Above a drone stands the crown of a lightning cage, with its metal ring, and this part carries both while keeping the ring electrically apart from the aircraft. Heights run from the floor of the lower socket: that socket has a 12.2 mm bore up to 108 mm, with a hole for an M3 bolt across it at 98 mm, and the crown's socket, of the same bore, begins at 422 mm and ends at 464 mm. In rain and gusts the crown pushes sideways with up to 10 N, and a hard landing presses down with about 60 N. Ten a year are needed.

The mast must insulate over the 314 mm between its sockets, so metal is out. Phenolic laminate tube insulates, is stiff and comes in stock sizes.

The sockets ask for 12 mm outside, and I take a 2 mm wall. The worst place is the bolt hole, which removes wall on two opposite sides: 10 N × 0.36 m = 3.6 N m on a remaining 83 mm³ gives 43 MPa. That is under half the bending strength usual for such laminate. The 60 N of push adds only about 1 MPa.

The tube is cut to 464 mm, so it seats on the floor of both sockets and the bolt carries no weight. One 3.2 mm hole is drilled through both walls, 98 mm from the lower end, in a jig that keeps it square to the axis. Sawing and drilling are all the work there is.

The part in CadQuery (millimetres):

```python
"""Mast."""

import cadquery as cq

MAST_D = 12
MAST_WALL = 2
CROWN_Z = 845
CROWN_SEAT = 10
APEX_Z = 391
MAST_Z = APEX_Z
CROSS_WAY = 3.2
MAST_PIN = 98


def pinned(d, wall, length, *pins):
    """A tube, or with no wall a rod, with the holes of its cross bolts."""
    part = cq.Workplane("XY").circle(d / 2)
    if wall:
        part = part.circle(d / 2 - wall)
    part = part.extrude(length)
    bolts = (
        cq.Workplane("XZ")
        .pushPoints([(0, z) for z in pins])
        .circle(CROSS_WAY / 2)
        .extrude(d, both=True)
    )
    return part.cut(bolts)


MAST_L = CROWN_Z + CROWN_SEAT - MAST_Z

result = pinned(MAST_D, MAST_WALL, MAST_L, MAST_PIN)
```
